Halfway up each rear corner of an instrument case, the side cover and the rear panel need tying together. That is two ties a case and 1,000 a year.

Take the corner where the inner faces of cover and panel meet, at 90°, as the datum. The cover's M3 screw enters 5.5 mm forward of the panel's inner face and reaches 4.5 mm past the cover. The panel's M3 screw enters 5.5 mm in from the cover's inner face, at the same height, and reaches 3.5 mm past the panel. The tie must hold both screws without loose nuts, since nobody can reach behind a closed cover. The cover is removed for service, so its thread is used again and again.

Vent slots in the panel come within 15 mm of the cover; keep them open.

The tool is wheeled about at up to 2 g. Assume the whole 0.38 kg cover pulls outward on one tie: 0.38 × 2 × 9.81 = 7.5 N. Indoors, 10 to 40 °C.

Two threads at right angles, 5.5 mm from a corner, suit a short piece of angle. I saw it from 10 × 10 × 3 mm mild steel, drill and tap it, and have it zinc plated against rust. Steel stands repeated use of the cover's screw better than aluminium would.

The thread sets the thickness: 3 mm is one screw diameter, or six turns of M3, and both screws reach right through. Strength does not. The 7.5 N acts 4 mm from the middle of the panel leg, whose section beside the hole is 9 × 3 mm: 7.5 × 4 / (9 × 3² / 6) = 2 MPa.

The 10 mm legs leave 3 mm of metal beyond each hole and end at least 5 mm short of the vents.

Both holes sit in the middle of the 12 mm width and the legs are alike, so the piece fits either corner, either way round. The screws share a height but do not collide: the panel's screw stops 0.5 mm short of the cover's.

CAD program (build123d, mm):

```python
"""Rear angle."""

from build123d import *

REAR_ANGLE_LEG = 10
ANGLE_T = 3
ANGLE_W = 12
REAR_ANGLE_Y = 5.5
leg = REAR_ANGLE_LEG
screw = REAR_ANGLE_Y

with BuildPart() as angle:
    with BuildSketch():
        Rectangle(leg, ANGLE_T, align=Align.MIN)
        Rectangle(ANGLE_T, leg, align=Align.MIN)
    extrude(amount=ANGLE_W / 2, both=True)
    with Locations(Plane.XZ, Plane.YZ), Locations((screw, 0)):
        Hole(3 / 2)

result = angle.part
```
